Design the arm that turns a micro servo's motion into a pushrod's stroke on a model helicopter's tail.

Origin: the output's axis at the servo's mounting face. At neutral the arm points to -y, square to the tail boom. The output has a standard spline, 20 teeth, 4.0 mm over the crests and 3.6 at the roots, from z 7.4 to 10.2, with a pilot for an optional 2 mm screw. The case's boss below is 10.4 mm across and ends at z 7.2. The arm swings 90° each way, partly over a boom clamp that begins at x 9.6, y -9.8 and rises to z 9.7.

The rod needs a 1.3 mm hole and at least 16 mm of stroke for 45° each way; a second, shorter setting is welcome. It pushes with up to 9 N. Keep the tip within 17 mm of the axis. The arm should stay on without its screw, at -10 to 50 °C. 20,000 a year.

Sixteen millimetres from 45° each way needs a radius of 11.3 mm or more. The working hole is at 13 mm, for 18.4 mm of stroke, and the shorter setting at 10.2 mm.

I mould the arm in plain nylon, which is tough and gives a little on the spline. The socket is 0.06 mm under the spline's diameter, so it grips without the screw. At 9 N × 13 mm the splines press with about 8 MPa: 62 N on 20 teeth, each some 2 × 0.2 mm.

The arm is 1.8 mm thick with its underside at z 10.7, 1.0 mm above the clamp's highest point. It widens toward the hub; at 7.5 mm wide, bending is about 4 MPa. The tip ends at 15.5 mm.

A collar 6.2 mm across reaches down to z 7.7, 0.5 mm above the boss. The 10 mm hub has five flats at its back. It is cored from below to even the walls, and a recess on top takes the screw's head.

CAD program (CadQuery, mm):

```python
"""Horn."""

from math import atan2, cos, pi, radians, sin
import cadquery as cq

EDGE_R, INSIDE_R = 0.4, 0.3
LEAD_IN = 0.2
SPLINE_D = 4
SPLINE_ROOT = 3.6
SPLINE_TEETH = 20
SPLINE_TOP = 10.2
HORN_Z, HORN_TOP, HUB_Z = 7.7, 12.5, 9.0
HUB_D, COLLAR_D, ARM_T = 10, 6.2, 1.8
RECESS_D, RECESS_DEPTH, HORN_HOLE_D = 6.2, 1.4, 2.3
HUB_CORE_D, HUB_CORE_DEPTH, SPLINE_PRESS = 8.2, 1.4, 0.06
ROD_HOLES, ROD_HOLE_D = (10.2, 13), 1.3
TIP_R, ARM_SHOULDER = 2.5, (5, -6)
FACETS, FACET_ANGLE, FIRST_FACET = 5, 30, 20


def level(z):
    return cq.Workplane("XY", origin=(0, 0, z))


def polar(radius, angle):
    return radius * cos(angle), radius * sin(angle)


def serration(root_d, crest_d, teeth):
    tooth = ((root_d, -0.38), (crest_d, -0.12), (crest_d, 0.12), (root_d, 0.38))
    return [polar(d / 2, (k + part) * 2 * pi / teeth) for k in range(teeth) for d, part in tooth]


def spline_outline(under=0):
    return serration(SPLINE_ROOT - under, SPLINE_D - under, SPLINE_TEETH)


def horn_room():
    """The splined socket, and the ring that cores out the hub."""
    ring = (
        level(HUB_Z)
        .circle(HUB_CORE_D / 2)
        .circle(COLLAR_D / 2)
        .extrude(HUB_CORE_DEPTH)
        .faces(">Z")
        .edges()
        .fillet(INSIDE_R)
    )
    socket = level(HORN_Z).polyline(spline_outline(SPLINE_PRESS)).close().extrude(SPLINE_TOP - HORN_Z)
    lead_in = cq.Solid.makeCone(
        SPLINE_D / 2 + LEAD_IN / 2, SPLINE_ROOT / 2 - LEAD_IN / 2, 2 * LEAD_IN, cq.Vector(0, 0, HORN_Z)
    )
    return ring.union(socket.union(cq.Workplane(obj=lead_in)))


# One arm: a straight flank, and one that widens to a shoulder
slant = atan2(ARM_SHOULDER[0] - TIP_R, ROD_HOLES[1] + ARM_SHOULDER[1])
tip_x, tip_y = polar(TIP_R, -slant)
horn = (
    level(HORN_TOP)
    .moveTo(-TIP_R, -ROD_HOLES[1])
    .threePointArc((0, -ROD_HOLES[1] - TIP_R), (tip_x, tip_y - ROD_HOLES[1]))
    .lineTo(*ARM_SHOULDER)
    .lineTo(HUB_D / 2 - EDGE_R / 2, 0)
    .lineTo(-TIP_R, 0)
    .close()
    .extrude(-ARM_T)
    .union(level(HUB_Z).circle(HUB_D / 2).extrude(HORN_TOP - HUB_Z))
    .faces(">Z")
    .edges()
    .fillet(EDGE_R)
    .union(level(HORN_Z).circle(COLLAR_D / 2).extrude(HUB_Z - HORN_Z))
)

# Screw recess and pushrod holes
recess = cq.Solid.makeCone(
    RECESS_D / 2 - EDGE_R, RECESS_D / 2, RECESS_DEPTH, cq.Vector(0, 0, HORN_TOP - RECESS_DEPTH)
)
horn = (
    horn.cut(cq.Workplane(obj=recess))
    .edges(cq.selectors.NearestToPointSelector((0, 0, HORN_TOP - RECESS_DEPTH)))
    .fillet(EDGE_R)
    .edges(cq.selectors.NearestToPointSelector((0, 0, HORN_TOP)))
    .fillet(INSIDE_R)
    .cut(level(HORN_TOP).circle(HORN_HOLE_D / 2).extrude(SPLINE_TOP - HORN_TOP))
    .cut(
        level(HORN_TOP)
        .pushPoints([(0, -radius) for radius in ROD_HOLES])
        .circle(ROD_HOLE_D / 2)
        .extrude(-ARM_T)
    )
)

# Facets
flat = HUB_D / 2 * cos(radians(FACET_ANGLE / 2))
for k in range(FACETS):
    horn = horn.cut(
        level(HUB_Z)
        .transformed(rotate=(0, 0, FIRST_FACET + k * FACET_ANGLE))
        .center(flat + HUB_D / 4, 0)
        .rect(HUB_D / 2, HUB_D / 2)
        .extrude(HORN_TOP - HUB_Z)
    )

result = horn.cut(horn_room())
```
